- The fixed nut for the M16 screw that tensions a rubber track. It sits in an upright post of the track frame.
- The post is a 40 mm square tube with 3 mm walls, in S235. The screw crosses it front to back through the middle. Measure from the post's centre.
- Behind, a 40 mm spring seat on the screw's tip comes within 25 mm of the centre.
- Ahead, an 8 mm lock nut, 24 mm across flats, must seat on the part. The screw head's underside comes within 35 mm of the centre.
- A beam passes 30 mm above the screw's axis.
- Thrust along the screw: 4.9 kN at the end of the recoil spring's stroke.
- The frame's axle holes are drilled 24.25 mm; that drill can be used here.
- Outdoors, in mud. 400 a year.

Tapping the post itself would give 3 mm of thread in each wall, barely a turn and a half. A solid sleeve through both walls gives a full thread and carries the thrust into the post on two sides.

I turn it from S235 bar at 24 mm, so the axle drill makes its holes. A length of 48 mm leaves it 4 mm proud of the post at each end, room for a weld all round. The rear face then stops 1 mm short of the spring seat. In front, the lock nut still has 3 mm before the screw's head.

The M16 thread runs right through and is tapped after welding, because the heat would distort a finished one. The 4 mm wall outside the thread is ample: 4.9 kN over the ring between 16 and 24 mm is 20 MPa. The outer edges are broken by 0.5 mm.

The model, in OpenSCAD:

```openscad
// Tension sleeve. The tension screw's nut, welded through the rear post.
//
// Its front face is z = 0, 24 mm ahead of the post's centre; z points to the rear.

$fn = 96;

LEAD_IN = 0.5;
TENSION_SLEEVE = [24, 48];

outside = TENSION_SLEEVE[0];
inside = 16;
length = TENSION_SLEEVE[1];

eps = 0.01;

// A cylinder about z between two heights.
module rod(d, z0, z1) {
    translate([0, 0, z0])
        cylinder(d = d, h = z1 - z0);
}

// A rod with both of its rims chamfered.
module chamfered_rod(d, z0, z1, c) {
    hull() {
        rod(d - 2 * c, z0, z1);
        rod(d, z0 + c, z1 - c);
    }
}

difference() {
    chamfered_rod(outside, 0, length, LEAD_IN);
    rod(inside, -eps, length + eps);
}
```
